The table carries the customer's payload, 280 N, on a sealed linear stage, and passes on 355 N of thrust. Datum: centre of its underside, x along the travel.

It stands on a plate with M5 threads at x ±38.5, y ±23, 4 mm pins at x ±38.5, y 0, and a grease inlet at x -2, y -27 that must be fed from outside. It rises through a slot 66 wide between covers whose tops are at z 8. A steel band, 80 wide, runs lengthwise through the table over two rollers, 8 in diameter and 81 long, at x ±29, z 15.5, on 3.2 axles 105 long; it peaks at z 23. Leads come up near x 3 to 14, y 22 to 28, and leave as cables of 4, 3 and 6 mm at +y, where a chain bracket takes two M4, 44 apart. End caps need M3 at y ±45, z 18. At +y a saddle, its top at z 16.2, holds the cables under a strap and needs M3 at x ±20, z 12.7. At -y a sensor flag needs M3 at x -23 and -14, z 17, and a clip M3 at x -28 and -19, z 23. An M4 earth screw stands on the plate at x -13, y 23, 5.3 high with its lug. A dust cover, 1 thick, lies over the band at z 25. The payload has four M5 on 72 x 100 and 5 mm pins at (-15, -50) and (15, 50). 600 a year.

The band runs through the middle, so the payload has to stand on both sides of it. A neck 63 wide passes the slot with 1.5 a side. From z 9, 1 mm above the covers, the table spreads to 116 and carries two bosses 14 wide, with their tops at 27.

Between them a channel 82 wide takes the band. Its floor is at 18.5 in the middle and drops to 11 at both ends, 0.5 below the rollers. The M5 screws stand in these bays just beyond the rollers, so a key reaches them with the rollers in place.

Under the middle a well 37 x 32 x 17 gathers the leads. Its roof, 1.5 thick, keeps them off the band, and three bores, each 0.5 over its cable, lead out at +y. A drilled passage takes grease from the near side, which also has a blind recess. It is milled from 6061-T6 in a few clampings and anodised; pocket corners keep the cutter's radius.

CAD program (FreeCAD, mm):

```python
"""Table."""

import FreeCAD as App
import Part
from FreeCAD import Vector

UP = Vector(0, 0, 1)
DOWN = Vector(0, 0, -1)
RIGHT = Vector(1, 0, 0)
FRONT = Vector(0, -1, 0)
BACK = Vector(0, 1, 0)
BOTH = (-1, 1)
PITCH = {2: 0.4, 3: 0.5, 4: 0.7, 5: 0.8, 6: 1}


class Holes:
    """Like holes in a face that looks toward `out`."""

    def __init__(self, at, out, d, depth, kind="drill", head=(), drilled=0):
        self.at = at
        self.out = out
        self.d = d
        self.depth = depth
        self.kind = kind  # or tap, ream
        self.head = head  # counterbore: diameter, depth
        self.drilled = drilled  # depth, where the core hole goes on as a passage

    @property
    def pilot(self):
        """Diameter and depth as drilled."""
        under = 0.2 if self.kind == "ream" else PITCH[self.d]
        return round(self.d - under, 2), self.drilled or self.depth + under * (5 if self.kind == "ream" else 3)


def grid(xs, ys, zs):
    return [(x, y, z) for x in xs for y in ys for z in zs]


def row(count, pitch):
    return [(i - (count - 1) / 2) * pitch for i in range(count)]


def mirrored(half):
    return half + [(-u, *rest) for u, *rest in reversed(half)]


HEIGHT = 70
LEDGE_Z = 24
STRIP_W = 80
GUIDE_H = 28
PLATE_Z = LEDGE_Z + GUIDE_H
PLATE_T = 10
TABLE_Z = PLATE_Z + PLATE_T
TABLE_L, TABLE_W, TABLE_H, BOSS_W = 90, 116, 27, 14
TABLE_Y, NECK_H, DECK_H = TABLE_W / 2, HEIGHT + 1 - TABLE_Z, 25
WINDOW_X, WINDOW_Z, WINDOW_W, WINDOW_H, WINDOW_DEEP, NIPPLE_X = 9, 14.5, 12, 9, 12, -2
WINDOW_R = 2.2  # the window's corners keep the cutter's radius
CAP_YS, CAP_SCREW_Z = row(2, 90), 9
PAYLOAD_HOLES = Holes(grid(row(2, 72), row(2, 100), [TABLE_H]), UP, 5, 10, "tap")
PAYLOAD_DOWELS = Holes([(s * 15, s * 50, TABLE_H) for s in BOTH], UP, 5, 6, "ream")  # H7 for ISO 2338 pins
BOSS_RECESSES = Holes(grid([18.5], (-47.5, -54.5), [TABLE_H]), UP, 5, 1)
CLIP_HOLES = Holes(grid((-28, -19), [-TABLE_Y], [23]), FRONT, 3, 3.5, "tap")
CHAIN_HOLES = Holes(grid(row(2, 44), [TABLE_Y], [22]), BACK, 4, 8, "tap")  # for the end of the user's cable chain
NECK_W, CHANNEL_W, BRIDGE_L, BRIDGE_H, APRON_H, BAY_R = 63, STRIP_W + 2, 43, 18.5, 11, 4.2
WELL_Y, WELL_L, WELL_W, WELL_H, WELL_R = 12.5, 37, 32, 17, 4.2  # its roof keeps the leads from the strip
LIFT_X = 29
LIFT_Z = 15.5
GREASE_Y = 27
TABLE_HOLES = Holes(grid(row(2, 77), row(2, 46), [APRON_H]), UP, 5.5, APRON_H, head=(10, 5.2))
TABLE_DOWELS = Holes([(x, 0, 0) for x, y, _ in TABLE_HOLES.at if y > 0], DOWN, 4, 7, "ream")
TABLE_END_HOLES = [Holes(grid([s * TABLE_L / 2], CAP_YS, [NECK_H + CAP_SCREW_Z]), Vector(s, 0, 0), 3, 7.5, "tap") for s in BOTH]
TABLE_AXLE_HOLES = [Holes(grid((-LIFT_X, LIFT_X), [s * TABLE_Y], [LIFT_Z]), Vector(0, s, 0), 4, 7, "tap", drilled=TABLE_Y - CHANNEL_W / 2 + 1) for s in BOTH]
NIPPLE_HOLE = Holes([(NIPPLE_X, -TABLE_Y, WINDOW_Z)], FRONT, 4, 7, "tap", drilled=TABLE_Y - GREASE_Y + 1.5)
GREASE_DROP = Holes([(NIPPLE_X, -GREASE_Y, 0)], DOWN, 2.5, WINDOW_Z)
SADDLE_W = 8
SADDLE_H = 7
SADDLE_Z = 16.2
SQUEEZE = 0.3
CABLES = {name: (x, SQUEEZE - d / 2, d) for name, x, d in (("encoder", -13, 4), ("thermistor", 0, 3), ("motor", 12, 6))}  # x, z under the strap, diameter
SADDLE_HOLES = Holes(grid(row(2, 40), [SADDLE_W / 2], [-SADDLE_H / 2]), BACK, 3.4, SADDLE_W)
TABLE_SADDLE_HOLES = Holes([(x, TABLE_Y, SADDLE_Z + z) for x, _, z in SADDLE_HOLES.at], BACK, 3, 9, "tap")
CABLE_BORES = {name: Holes([(x, TABLE_Y, SADDLE_Z + z)], BACK, d + 0.5, TABLE_Y - WELL_Y - WELL_W / 2 + 1) for name, (x, z, d) in CABLES.items()}
FLAG_X = -27
FLAG_T = 1.5
FLAG_ARM_Z = 72
FLAG_HOLES = Holes(grid((4, 13), [-FLAG_T], [7]), FRONT, 3.4, FLAG_T)
TABLE_FLAG_HOLES = Holes([(FLAG_X + x, -TABLE_Y, FLAG_ARM_Z + z - TABLE_Z) for x, _, z in FLAG_HOLES.at], FRONT, 3, 6, "tap")


def rounded_box(length, width, height, radius):
    """Box that stands centred on the origin, with its upright edges rounded."""
    box = Part.makeBox(length, width, height, Vector(-length / 2, -width / 2, 0))
    upright = [e for e in box.Edges if abs(e.Vertexes[0].Z - e.Vertexes[1].Z) > 1e-6]
    return box.makeFillet(radius, upright)


def drill(shape, *patterns):
    for holes in patterns:
        sizes = [(holes.d, holes.depth)]
        if holes.kind != "drill":
            sizes.append(holes.pilot)
        if holes.head:
            sizes.append(holes.head)
        for d, depth in sizes:
            shape = shape.cut([Part.makeCylinder(d / 2, depth, Vector(*p), holes.out * -1) for p in holes.at])
    return shape


profile = mirrored([(NECK_W / 2, 0), (NECK_W / 2, NECK_H), (TABLE_Y, NECK_H), (TABLE_Y, TABLE_H), (TABLE_Y - BOSS_W, TABLE_H),
                    (TABLE_Y - BOSS_W, DECK_H), (CHANNEL_W / 2, DECK_H), (CHANNEL_W / 2, BRIDGE_H)])
points = [Vector(-TABLE_L / 2, y, z) for y, z in profile]
table = Part.Face(Part.makePolygon(points + points[:1])).extrude(Vector(TABLE_L, 0, 0))

bay = rounded_box(TABLE_L - BRIDGE_L, CHANNEL_W, BRIDGE_H - APRON_H, BAY_R)
table = table.cut([bay.translated(Vector(s * TABLE_L / 2, 0, APRON_H)) for s in BOTH]).removeSplitter()

well = rounded_box(WELL_L, WELL_W, WELL_H, WELL_R)
table = table.cut(well.translated(Vector(0, WELL_Y, 0)))

window = rounded_box(WINDOW_W, WINDOW_H, WINDOW_DEEP, WINDOW_R).rotated(Vector(0, 0, 0), RIGHT, -90)
table = table.cut(window.translated(Vector(WINDOW_X, -TABLE_Y, WINDOW_Z)))

table = drill(table, PAYLOAD_HOLES, PAYLOAD_DOWELS, BOSS_RECESSES, TABLE_HOLES, TABLE_DOWELS, *TABLE_END_HOLES, *TABLE_AXLE_HOLES)
table = drill(table, GREASE_DROP, NIPPLE_HOLE, TABLE_FLAG_HOLES, CLIP_HOLES, *CABLE_BORES.values(), TABLE_SADDLE_HOLES, CHAIN_HOLES)

result = table.removeSplitter()
Part.show(result)
```
